- A chain sprocket drives the foot lever of an ankle brace. Two of these hold sprocket and lever apart and pass the torque across.
- Datum: the sprocket's face. The lever's face is parallel to it, 11.17 mm away.
- Sprocket: 2.66 mm thick, with a 7 mm hole at each place.
- Lever: a 7 mm counterbore, 2.3 mm deep, with an M5 thread behind it.
- An M5 screw passes through from the sprocket's side.
- Both places lie 22.45 mm from the pivot. A fixed cheek of 16 mm radius about the pivot must stay clear as they swing past.
- Load: 30 N m shared by two, or 668 N across each.
- Dry indoor use, near skin and sweat.
- 4 a year.

The side load should not rest on the screw's thread or on friction alone, so each end has a spigot that enters its neighbour. The spigots are 6.92 mm across for the 7 mm holes and 2 mm long. They stop short of the sprocket's far face and of the counterbore's floor, and the shoulders alone set the 11.17 mm gap.

The body is 10 mm in diameter. That gives the shoulders a seat outside the holes and leaves 1.45 mm to the fixed cheek. With a 5.2 mm bore, its section modulus is 91 mm³, so as a cantilever it sees 668 x 11.17 / 91 = 82 MPa. The screw holds the shoulders flat, so the spigots carry only shear: 668 N on 16.4 mm² is 41 MPa. The first is well below the 276 MPa yield of 6061-T6, the second well below its yield in shear, about 0.577 x 276 = 159 MPa.

It is a round part with two equal ends, turned from bar. Chamfers of 0.3 mm lead the spigots in, and anodising protects it from sweat.

CAD program (FreeCAD, mm):

```python
"""Sprocket spacer.

z runs along the axis from mid-length, so the sprocket's face lies 5.585 from the origin. Either end fits the sprocket.
"""

import FreeCAD as App
import Part
from FreeCAD import Vector

TOOTH_W = 2.66
TUBE = 20
BUSH_WALL = 1
PIVOT_WASHER_T = 1.4
END_PLAY = 0.1
JOURNAL_Y = TUBE / 2 + BUSH_WALL + END_PLAY
SPACER_D, SPIGOT_D, SPIGOT_L = 10, 7, 2
LINK_Y = JOURNAL_Y + PIVOT_WASHER_T
SPACER_L = LINK_Y - TOOTH_W / 2
SPIGOT_FIT_D, SPACER_BORE = SPIGOT_D - 0.08, 5.2

length = SPACER_L + 2 * SPIGOT_L

spacer = Part.makeCylinder(SPACER_D / 2, SPACER_L, Vector(0, 0, -SPACER_L / 2))
spigots = Part.makeCylinder(SPIGOT_FIT_D / 2, length, Vector(0, 0, -length / 2))
spacer = spacer.fuse(spigots).removeSplitter().Solids[0]
ends = [e for e in spacer.Edges if isinstance(e.Curve, Part.Circle) and abs(e.CenterOfMass.z) > SPACER_L / 2 + 1]
spacer = spacer.makeChamfer(0.3, ends)
spacer = spacer.cut(Part.makeCylinder(SPACER_BORE / 2, length + 2, Vector(0, 0, -length / 2 - 1)))

result = spacer
Part.show(result)
```
